Where a cross tube meets a drone's landing leg, a clamp in two halves joins them. Design one half; its mirror image closes the clamp from the other side. Each aircraft has two such joints, so 2,400 of this half are needed a year.

1. Datum: the point where the two tube axes meet. Both axes lie in the plane between the halves.
2. The leg is 22.225 mm in diameter and runs through. The cross tube is 19.05 mm, leaves at 80.4° to the leg's upper part, and begins 14 mm from the datum.
3. Two M4 × 35 bolts with 5 mm lock nuts go square through both halves: one through the leg at the datum, one through the cross tube 25 mm along its axis.
4. A landing pulls the cross tube with about 100 N.
5. It meets mud, farm chemicals and hosing.

The half is a pair of open troughs that meet at an angle, a shape that leaves a simple two-part mould without slides. I mould it in nylon with 30% glass, which is stiff enough to clamp and doesn't corrode.

The walls are 2.6 mm. The leg's trough is 32 mm long and the branch reaches 34 mm, so it covers 20 mm of the cross tube, with the bolt near the middle of that. The parting face stops 0.2 mm short of the tubes' mid-plane. Two halves therefore leave a 0.4 mm gap, and the bolts squeeze the tubes before the halves meet.

Round seats bring each bolt's bearing face 14 mm from the mid-plane. That makes 28 mm across the clamp, and with the 5 mm nut the 35 mm bolt is long enough. The barrels' ends are slightly coned so that they release from the mould.

Since the branch isn't square to the leg, the halves are handed and need a mould cavity each.

The part in build123d (millimetres):

```python
"""Tee mate."""

from math import cos, radians, sin, tan
from build123d import *

FRONT = -1
REAR = 1
LEFT = 1
UP = (0, 0, 1)
CLEAR = {3: 3.4, 4: 4.5, 5: 5.5, 6: 6.6, 8: 9}
ROOT_Z = {FRONT: 372, REAR: 446}
BLOCK_H = 58
PLATE_T = 6.35
PLATE_TOP = {end: ROOT_Z[end] - BLOCK_H / 2 for end in (FRONT, REAR)}
PLATE_Z = {end: PLATE_TOP[end] - PLATE_T for end in (FRONT, REAR)}
LEG_D = 22.225
LEG_PATH = [(112, -237, PLATE_Z[FRONT]), (157, -329, 88), (171, -281, LEG_D / 2), (173, -144, LEG_D / 2), (160, -52, 110), (168, 107, 110), (183, 224, LEG_D / 2), (183, 447, LEG_D / 2), (142, 227, PLATE_Z[REAR])]
CROSS_D = 19.05
CROSS_Z = 194
TEE_WALL, TEE_LENGTH, TEE_REACH, TEE_BOLT, TEE_SEAT, TEE_GAP = 2.6, 32, 34, 25, 14, 0.2


def rod(start, way, d, length, draft=0):
    """A pin or a hole; with draft it narrows along its way."""
    plane = Plane(start, z_dir=way)
    return Solid.make_cone(d / 2, d / 2 - length * tan(radians(draft)), length, plane) if draft else Solid.make_cylinder(d / 2, length, plane)


def post(x, y, d, z0, z1, draft=0):
    return rod((x, y, z0), (0, 0, z1 - z0), d, abs(z1 - z0), draft)


def turned(profile):
    """A solid of revolution about z, from (radius, z)."""
    return Solid.revolve(Face(Wire.make_polygon([(r, 0, z) for r, z in profile])), 360, Axis.Z)


def spot(place, x=0, y=0, z=0):
    return (place * Pos(x, y, z)).position


def heading(place, way=UP):
    return spot(place, *way) - place.position


def leg_path(side):
    return [Vector(side * x, y, z) for x, y, z in LEG_PATH]


def tee(side):
    """Where the cross tube meets a front leg: z up the leg, x toward the other one."""
    top, knee = leg_path(side)[:2]
    up = (top - knee).normalized()
    return Location(Plane(knee + up * ((CROSS_Z - knee.Z) / up.Z), x_dir=Vector(-side, 0, 0) + up * (side * up.X), z_dir=up))


TEE_ANGLE = 90 - heading(tee(LEFT)).get_angle(Vector(-1, 0, 0))
BRANCH = Vector(cos(radians(TEE_ANGLE)), 0, sin(radians(TEE_ANGLE)))


def tee_form(wall):
    """The leg's and the branch's barrels, their ends domed for draft."""
    leg_r, branch_r, half = LEG_D / 2 + wall, CROSS_D / 2 + wall, TEE_LENGTH / 2
    return [turned([(0, -half - 1.5), (leg_r, -half), (leg_r, half), (0, half + 1.5)]), Plane((0, 0, 0), z_dir=BRANCH) * turned([(0, 0), (branch_r, 0), (branch_r, TEE_REACH), (0, TEE_REACH + 1.5)])]


k = -1

with BuildPart() as half:
    add(tee_form(TEE_WALL))
    add([rod(at + Vector(0, k * 6, 0), (0, k, 0), 10, TEE_SEAT - 6, 2) for at in (Vector(), BRANCH * TEE_BOLT)])
    split(bisect_by=Plane((0, k * TEE_GAP, 0), z_dir=(0, k, 0)))
    add([post(0, 0, LEG_D, -TEE_LENGTH, TEE_LENGTH), rod((0, 0, 0), BRANCH, CROSS_D, 2 * TEE_REACH)], mode=Mode.SUBTRACT)
    add([rod(at, (0, k, 0), CLEAR[4], 20) for at in (Vector(), BRANCH * TEE_BOLT)], mode=Mode.SUBTRACT)

result = half.part
```
